In the larger joints of a robot arm, the motor's power stage heats its circuit board. This part leads that heat down to an aluminium plate below, which passes it on to the housing.

- The board's underside is 12 mm above the plate.
- The hot strip on the board measures 40 x 12 mm.
- A soft insulating gap pad, 3 W/mK, 2.5 mm thick and made to work at 2 mm, must lie against the board.
- The plate is 3 mm thick, with two 3.4 mm holes 16 mm apart under the strip's middle line. Screws are M3x8, from below.
- Heat resistance from board to plate: 2 K/W at most, contact losses aside.
- 900 a year, in a closed, dry space.

The pad conducts far worse than metal, so metal should fill as much of the gap as it can. Filled with pad alone, 12 mm over 40 x 12 mm would be 0.012 / (3 × 0.00048) = 8.3 K/W. With the pad at its working 2 mm it is 1.4 K/W, and 10 mm of aluminium adds about 0.1.

That fixes the height at 10 mm, and the hot strip gives the 40 x 12 mm. It is a plain block of 6061-T6, so it is sawn from flat bar and tapped; a shaped part would cool no better.

Two M3 threads from below are 6 mm deep and drilled to 7. They take the 5 mm of screw that passes the plate and stop 3 mm short of the top, so the face under the pad stays whole.

The model, in OpenSCAD:

```openscad
// Heat bar. Stands on the encoder plate, under the board's bridges.

$fn = 96;
eps = 0.01;

ENCODER_PLATE = 3;
BAR_LONG = 40;
BAR_WIDE = 12;
BAR_HIGH = 10;
BAR_SCREWS = 16;
PITCH = [[2, 0.4], [3, 0.5], [4, 0.7], [6, 1], [8, 1.25]];
INPUT_SCREW = [3, 8];

function thread_depth(screw, grip) = screw[1] - grip + 2 * lookup(screw[0], PITCH);

// A blind thread from z = 0 downward, drilled two pitches deeper.
module tapped_hole(m, deep) {
    pitch = lookup(m, PITCH);
    drill = round((m - pitch) * 10) / 10;
    drill_deep = deep + 2 * pitch;

    translate([0, 0, -deep])
        cylinder(d = m, h = deep + eps);
    translate([0, 0, -drill_deep])
        cylinder(d = drill, h = drill_deep);
}

module bar() {
    difference() {
        translate([-BAR_LONG / 2, -BAR_WIDE / 2, 0])
            cube([BAR_LONG, BAR_WIDE, BAR_HIGH]);
        for (x = [-BAR_SCREWS / 2, BAR_SCREWS / 2])
            translate([x, 0, 0])
                rotate([180, 0, 0])
                    tapped_hole(INPUT_SCREW[0], thread_depth(INPUT_SCREW, ENCODER_PLATE));
    }
}

bar();
```
